Each half of a dredging auger is a tube that slides over a common shaft, with a reducer between the halves. Design the tube's inner end piece, 120 a year.

Datum is the end face of the reducer's hollow output shaft, 40 mm outside and 25 inside. The tube, 60.3 mm outside with a 4 mm wall, begins 44 mm from it, and your part is fixed in its end. It must stop 0.5 mm short of the face, as it locates the auger there with up to 6.9 kN of thrust. A fixed shroud with a 47 mm bore reaches 7 mm out from the datum.

The shaft is 25 mm. It is pushed through from one side with its 8 mm key already fitted, the key's top 15.5 mm from the axis. Torque enters the tube at its far end, not here. Sludge surrounds everything.

The part bridges the gap from tube to reducer, so it is a stepped sleeve, turned from S235 to suit the weld.

At the tube, a 52 mm spigot 8 mm long enters the 52.3 mm bore, and a 60 mm rim meets the tube's end for welding. From there a 44 mm nose runs 38 mm to the reducer. It enters the shroud by 6.5 mm with 1.5 mm all round, which makes a narrow path for sludge and stringy waste.

The nose's face takes the thrust. It overlaps the hollow shaft by roughly 690 mm², so 6.9 kN is 10 MPa.

The bore is 25.25 mm, an easy slide on the shaft. A keyway, 8 mm wide and reaching 15.8 mm from the axis, is broached right through. It carries no torque; without it the fitted key couldn't pass on its way to the reducer.

CAD program (build123d, mm):

```python
"""Inner hub boss.

z = 0 is the nose's face, 0.5 mm out from the end of the reducer's hollow shaft; z runs toward the tube.
AUGER_HUB_Y and AUGER_TUBE_Y are measured from the reducer's middle, 46 mm behind that shaft's end.
"""

from build123d import *

AUGER_HUB_Y = (46.5, 279)
AUGER_TUBE_Y = (90, 258)
AUGER_SHAFT_D = 25
AUGER_HUB_BORE = 25.25
CUT = Mode.SUBTRACT


def block(xs, ys, zs, mode=Mode.ADD):
    with Locations((sum(xs) / 2, sum(ys) / 2, sum(zs) / 2)):
        Box(abs(xs[1] - xs[0]), abs(ys[1] - ys[0]), abs(zs[1] - zs[0]), mode=mode)


def spin(points, plane=Plane.XY, mode=Mode.ADD):
    """Revolves (diameter, z) points about the plane's normal."""
    with BuildSketch(Plane(plane.origin, plane.x_dir, -plane.y_dir)) as section:
        Polygon(*[(d / 2, z) for d, z in points], align=None)
    revolve(section.sketch, Axis(plane.origin, plane.z_dir), mode=mode)


def stepped(steps, chamfer=0.5, inside=False):
    """(diameter, z) points of a turned outline from z = 0; steps are (diameter, end), and outer corners are chamfered."""
    points, start, sign = [], 0, 1 if inside else -1
    for k, (d, end) in enumerate(steps):
        free = [j in (-1, len(steps)) or sign * (steps[j][0] - d) > 3 * chamfer for j in (k - 1, k + 1)]
        points += [(d + 2 * sign * chamfer, start), (d, start + chamfer)] if free[0] else [(d, start)]
        points += [(d, end - chamfer), (d + 2 * sign * chamfer, end)] if free[1] else [(d, end)]
        start = end
    return points


def turned(shape):
    """A turned body from its outside and its bore, if it has one."""
    outside, bore = shape
    spin(outside + (bore or [(0, 0), (0, outside[-1][1])])[::-1])


def keyway(bore, width, z0, z1):
    """DIN 6885 keyway in a hub, toward +x."""
    block((0, keyway_top(bore, width)), (-width / 2, width / 2), (z0, z1), CUT)


def keyway_top(bore, width):
    return bore / 2 + {6: 2.8, 8: 3.3}[width]


HUB_SPIGOT = 52
HUB_SPIGOT_L = 8
INNER_BOSS_L = AUGER_TUBE_Y[0] - AUGER_HUB_Y[0] + HUB_SPIGOT_L
BOSS_RIM = 60
INNER_BOSS = (stepped([(44, 38), (BOSS_RIM, INNER_BOSS_L - HUB_SPIGOT_L), (HUB_SPIGOT, INNER_BOSS_L)], 1), stepped([(AUGER_HUB_BORE, INNER_BOSS_L)], inside=True))

with BuildPart() as boss:
    turned(INNER_BOSS)
    keyway(AUGER_SHAFT_D, 8, 0, INNER_BOSS_L)  # lets the shaft's key pass

result = boss.part
```
